Under each motor of an 810 g quadcopter, a foot meets grass and gravel on landing. It lies against the flat underside of the arm's end, which is 18.4 mm wide at the motor and narrows toward a tip 18.5 mm outside the motor axis. Four M3 x 10 motor screws come up through it on a 16 mm circle, at 45 degrees to the arm. Their heads are 5.7 mm across, and they must pass 5 mm of arm and enter the motor by no more than 3 mm. Metal spacers, 4.5 mm across and 2 mm long, are available to carry the clamp load. Other screw heads under the body hang 4.7 mm below the arm's underside and must stay off the ground. At rest each foot bears 2 N, with much more in a hard landing. The yearly quantity is 8,000.

The motor screws already pass through here, so the foot needs no fixing of its own. I mould it in TPU, which absorbs knocks and resists abrasion.

A 2 mm sole follows the arm's outline. Four 4.3 mm holes grip the 4.5 mm spacers, so the screws clamp on metal and the soft sole cannot creep and loosen the motor. The 2 mm of spacer and 5 mm of arm leave exactly 3 mm of thread in the motor. Pockets 6.2 mm across give the heads clearance and let a key in from below.

A rounded mound brings the total height to 10 mm, which keeps the body's screw heads about 5 mm off flat ground. It sits toward the arm's tip. A 4 mm eye and two slits pass across it, formed by slides from both sides, and let the mound give more under a blow.

CAD program (build123d, mm):

```python
"""Foot. The ground is at z = 0 and the arm's underside at z = 10; x points out along the arm from the motor axis."""

from math import cos, hypot, radians, sin
from build123d import *

FOOT_H = 10
ARM_PAD = [(-16, 5, 12), (-8, 9.2, 4), (8.5, 9.2, 5), (18.5, 4.8, 2.5)]
MOTOR_PCD = 16
SPACER_D, SPACER_H, SPACER_GRIP = 4.5, 2, 0.2  # spacers take the screws' load off the foot
SOLE_T, FOOT_HEEL, HEAD_POCKET = SPACER_H, -9.5, 6.2
FOOT_EYE_Z, FOOT_EYE_D, FOOT_SLIT_Z, FOOT_SLIT = 5, 4, 6.2, (3.4, 1.3)
MOUND = [(8, 5.2, 12.5, 8.2), (5.5, 5, 9.6, 6.7), (3, 4.6, 6.6, 4.9), (1, 4.3, 3.9, 3.1), (0, 4.2, 1.6, 1.3)]  # height, centre, half length, half width
DRAFT = 1


def outline(points, plane=Plane.XY):
    """A polygon whose corners (x, y, radius) are rounded."""
    with BuildSketch(plane) as sketch:
        corners = [p[:2] for p in points]
        area = sum(a[0] * b[1] - a[1] * b[0] for a, b in zip(corners, corners[1:] + corners[:1]))
        Polygon(*(corners if area > 0 else corners[::-1]), align=None)
        for radius in sorted({p[2] for p in points if len(p) > 2} - {0}):
            fillet([v for v in sketch.vertices() if any(p[2:] == (radius,) and hypot(v.X - p[0], v.Y - p[1]) < 1e-4 for p in points)], radius)
    return sketch.sketch


def both_edges(half):
    return half + [(u, -v, *rest) for u, v, *rest in half[::-1]]


MOTOR_HOLES = [(MOTOR_PCD / 2 * cos(radians(a)), MOTOR_PCD / 2 * sin(radians(a))) for a in range(45, 360, 90)]


def foot_windows():
    """A round eye and two slits pass across the mound."""
    middle = MOTOR_HOLES[0][0]
    with BuildSketch(Plane.XZ) as sketch:
        with Locations((middle, FOOT_EYE_Z)):
            Circle(FOOT_EYE_D / 2)
        with Locations((0, FOOT_SLIT_Z), (2 * middle, FOOT_SLIT_Z)):
            SlotOverall(*FOOT_SLIT)
    with BuildPart() as part:
        for way in (1, -1):
            extrude(sketch.sketch, way * 12, taper=-DRAFT)
    return part.part


sole = [(FOOT_HEEL, ARM_PAD[2][1], 3), *ARM_PAD[2:]]
with BuildPart() as part:
    extrude(outline(both_edges(sole), Plane.XY.offset(FOOT_H)), -SOLE_T)
    for z, u, length, width in MOUND:
        with BuildSketch(Plane.XY.offset(z)):
            with Locations((u, 0)):
                Ellipse(length, width)
    loft()
    with BuildSketch(Plane.XY.offset(FOOT_H - SOLE_T)):
        with Locations(*MOTOR_HOLES):
            Circle(HEAD_POCKET / 2)
    extrude(amount=-FOOT_H, taper=-DRAFT, mode=Mode.SUBTRACT)
    with Locations(*MOTOR_HOLES):
        Hole((SPACER_D - SPACER_GRIP) / 2, FOOT_H + 1)
    add(foot_windows(), mode=Mode.SUBTRACT)

result = part.part
```
